Driving a pool cleaner's water jet takes a propeller that moves 20 m³/h against about 5.6 kPa at 3,000 rpm, with 0.165 N m; 40,000 are needed a year. It rides on a freewheel whose outer ring is 22 mm across and 9 mm wide, with a keyway 2 mm wide and 0.6 mm deep; from the ring's motor-side face outward, an M8 locknut of 13 mm across flats stands from 9 to 18 mm, and the duct's bore is 60.7 to 61 mm. The jet blows away from the motor, but when coasting the water can pull the propeller outward, so it must stay on both ways, in chlorinated water with fine sand.

The flow needs 5.6 l/s / 23 cm² = 2.4 m/s in the ring between hub and duct. A pitch of 64 mm gives 3.2 m/s at 50 turns a second, which leaves a quarter for slip. The diameter of 58 mm clears the duct by 1.3 to 1.5 mm.

Three blades span 84° each, so they don't overlap, and a two-part mould opens along the axis. Glass-filled PP keeps the blades stiff at 1.9 to 2.3 mm of thickness.

In the hub, six ribs centre the freewheel with a light press. A key takes the torque: 0.165 N m at 11 mm is 15 N, or 3 MPa on its flank. Thrust pushes the propeller toward the motor, so a shoulder bears on the freewheel's outer face. For the other direction, the hub's rim is heat-formed over the ring by 0.8 mm after the freewheel is in. The hub stays open in front for the locknut.

The model, in FreeCAD:

```python
"""Propeller. Six straight ribs and a key in its hub grip a freewheel, on which its shoulder bears with the thrust.
The hub's rim is then heat-staked over the freewheel's outer ring, clear of its seal, and keeps the propeller on the other way.
It is drawn staked: the mould leaves the rim as a straight collar round the hub's mouth, 1.1 thick and 2.1 high toward the motor, through which the freewheel goes in."""

import FreeCAD as App
import Part
from FreeCAD import Vector
import math

DRAFT = 0.7
PROP_LENGTH = 18
PROP_R = 29
PROP_PITCH = 64
PROP_HUB_R = 13.5
BLADES = 3
FREEWHEEL_D = 22
FREEWHEEL_WIDTH = 9
FREEWHEEL_KEY = (2, 0.6)
HUB_MOUTH_R, STAKE_INNER_R, STAKE_OUTER_R, STAKE_THICK = FREEWHEEL_D / 2 + 0.5, 10.2, 12.6, 1

ORIGIN = Vector(0, 0, 0)
AXIS = Vector(0, 0, 1)


def heading(angle, length=1.0):
    return Vector(length * math.cos(math.radians(angle)), length * math.sin(math.radians(angle)), 0)


def post(d, z0, z1, draft=DRAFT):
    """A boss or core pin along Z: d across at z1, wider by its draft at z0."""
    length = abs(z1 - z0)
    base = Vector(0, 0, min(z0, z1))
    if not draft:
        return Part.makeCylinder(d / 2, length, base)
    wide = d / 2 + length * math.tan(math.radians(draft))
    if z1 > z0:
        return Part.makeCone(wide, d / 2, length, base)
    return Part.makeCone(d / 2, wide, length, base)


def turned(profile):
    """A body of revolution from (radius, place along the axis) corners."""
    points = [Vector(r, 0, h) for r, h in profile]
    return Part.Face(Part.makePolygon(points + points[:1])).revolve(ORIGIN, AXIS, 360)


def across(profile, half):
    """A side profile of (x, z) corners, drawn out to both sides."""
    points = [Vector(x, -half, z) for x, z in profile]
    return Part.Face(Part.makePolygon(points + points[:1])).extrude(Vector(0, 2 * half, 0))


def helicoid(r0, r1, below, above, half_angle):
    """What lies from below to above the middle surface of one blade; the propeller's axis is Z."""
    sections = []
    for k in range(9):
        angle = half_angle * (k / 4 - 1)
        z, way = PROP_LENGTH / 2 + PROP_PITCH * angle / 360, heading(angle)
        points = [way * r + Vector(0, 0, z + h) for r, h in ((r0, below), (r1, below), (r1, above), (r0, above))]
        sections.append(Part.makePolygon(points + points[:1]))
    return Part.makeLoft(sections, True, False, False, 8)


def under_blades():
    """The side of the propeller's parting that faces the motor: up to the middle of each blade, and back down between them."""
    ramp = helicoid(PROP_HUB_R - 1.5, 90, -60, 0, 180 / BLADES)
    ramps = [ramp.rotated(ORIGIN, AXIS, k * 360 / BLADES) for k in range(BLADES)]
    under = post(2 * PROP_HUB_R - 2, -80, PROP_LENGTH / 2, 0).multiFuse(ramps + [post(170, -80, 0.6, 0)])
    return under.cut(Part.makeBox(200, 200, 20, Vector(-100, -100, PROP_LENGTH - 0.6)))


seat = FREEWHEEL_D / 2

# blade outline: a sector of 42 degrees to each side, its outer corners rounded
corner = 8
turn = math.degrees(math.asin(corner / (PROP_R - corner)))
reach = math.sqrt((PROP_R - corner) ** 2 - corner ** 2)
side_a, side_b = heading(-42, reach), heading(42, reach)
tip_a, tip_b = heading(turn - 42, PROP_R), heading(42 - turn, PROP_R)
middle_a = heading(turn - 42, PROP_R - corner) + heading(turn / 2 - 87, corner)
middle_b = heading(42 - turn, PROP_R - corner) + heading(87 - turn / 2, corner)
outline = Part.Wire([
    Part.LineSegment(ORIGIN, side_a).toShape(),
    Part.Arc(side_a, middle_a, tip_a).toShape(),
    Part.Arc(tip_a, Vector(PROP_R, 0, 0), tip_b).toShape(),
    Part.Arc(tip_b, middle_b, side_b).toShape(),
    Part.LineSegment(side_b, ORIGIN).toShape(),
])
blade = Part.Face(outline).extrude(Vector(0, 0, PROP_LENGTH))
blade = blade.common(helicoid(PROP_HUB_R - 1.5, PROP_R + 2, -1.2, 1.2, 50))

under = under_blades()
propeller = post(2 * PROP_HUB_R - 0.3, 0, PROP_LENGTH).cut(under)  # the hub's draft runs both ways from the parting
propeller = propeller.fuse(post(2 * PROP_HUB_R - 0.3, PROP_LENGTH, 0).common(under))
propeller = propeller.multiFuse([blade.rotated(ORIGIN, AXIS, k * 360 / BLADES) for k in range(BLADES)]).removeSplitter()
propeller = propeller.cut(turned([
    (0, 0), (HUB_MOUTH_R, 0), (seat + 0.22, 0.5), (seat + 0.12, FREEWHEEL_WIDTH), (seat - 1.2, FREEWHEEL_WIDTH),
    (seat - 1.2, FREEWHEEL_WIDTH + 2), (seat, FREEWHEEL_WIDTH + 2.4), (seat + 0.1, PROP_LENGTH), (0, PROP_LENGTH)]))

rib = across([(seat + 0.25, 0.4), (seat - 0.04, 1.4), (seat - 0.04, FREEWHEEL_WIDTH), (seat + 0.6, FREEWHEEL_WIDTH), (seat + 0.6, 0.4)], 0.5)
freewheel_key = Part.makeBox(2 * FREEWHEEL_KEY[1], FREEWHEEL_KEY[0], FREEWHEEL_WIDTH - 0.5,
                             Vector(seat - FREEWHEEL_KEY[1], -FREEWHEEL_KEY[0] / 2, 0.5))
propeller = propeller.multiFuse([freewheel_key] + [rib.rotated(ORIGIN, AXIS, 30 + 60 * k) for k in range(6)])
propeller = propeller.fuse(turned([(STAKE_INNER_R, 0), (STAKE_OUTER_R, 0), (STAKE_OUTER_R, -STAKE_THICK), (STAKE_INNER_R, -STAKE_THICK)]))

result = propeller.removeSplitter()
Part.show(result)
```
